Three small input shafts in a robot's wrist each run in a pair of 6901 bearings (12 x 24 x 6 mm), with 8 mm between them. Something must keep the inner rings apart, and a 15 x 24 x 7 mm lip seal has to run on it. That's three per arm, 1,200 a year.

The shaft is 12 mm, to k6. A screw at its end clamps everything on it together with 3 kN, and that force must pass through the inner rings, not through the balls. The lip runs 2.5 mm from one end, in grease, at up to 3,250 rpm. Depending on the shaft, the seal is pushed on lip first or back first, and fitters won't check which way round the piece goes.

At 3,250 rpm the lip rubs at 2.5 m/s on a 15 mm track, so the surface matters more than the strength. I turn the sleeve from C45 and harden it to 52 HRC. The track is then plunge-ground, since a grinding wheel that travels along it would leave a fine thread that pumps grease past the lip.

Both ends taper to 13.8 mm over 1.5 mm, to lead the lip on. That falls 0.7 mm short of the 13.1 mm that DIN 3760 asks for on a 15 mm shaft, so on the taper alone a tight lip could catch on the edge and be cut. A taper down to 13.1 mm could leave the inner rings no face to press on, so the seal goes on over a fitting cone: a loose steel cap over the shaft's end, held against the spacer, that grows from 13 to 14 mm and comes off afterwards. Its bore is 12.05 mm too, so the two sit at most 0.05 mm off centre, and the cap's rim, 0.1 mm larger all round, still covers the spacer's edge. It's 26 mm deep, since the longest shaft end stands 24.5 mm out of the spacer, and its closed end keeps it from going on backwards. With the ends alike, the piece can't be fitted the wrong way round. The full diameter left is 5 mm long, and the lip runs 1 mm inside it.

The length is 8 mm, and bore and faces are ground so that it stacks square. The bore is 12.05 mm, free on the shaft. The end faces are the smallest section, about 28 mm². The inner rings' corners, 0.3 to 0.6 mm, keep part of that out of touch: 25 mm² is left at best and 13 mm² at worst, so the 3 kN clamp presses with about 120 to 240 MPa. Steel at 52 HRC bears several times that.

CAD program (CadQuery, mm):

```python
"""Bearing spacer."""

import cadquery as cq

OUTSIDE, INSIDE, LENGTH = 15, 12.05, 8
EDGE = 0.2
NOSE = TAIL = (13.8, 1.5)  # the seal goes on over a fitting cap, 13 to 14 across, which covers the edge at 13.8

# (diameter, z) points
profile = [
    (TAIL[0], 0),
    (OUTSIDE, TAIL[1]),
    (OUTSIDE, LENGTH - NOSE[1]),
    (NOSE[0], LENGTH),
    (INSIDE + 2 * EDGE, LENGTH),
    (INSIDE, LENGTH - EDGE),
    (INSIDE, EDGE),
    (INSIDE + 2 * EDGE, 0),
]

result = (
    cq.Workplane("XZ")
    .polyline([(d / 2, z) for d, z in profile])
    .close()
    .revolve(360, (0, 0), (0, 1))
)
```
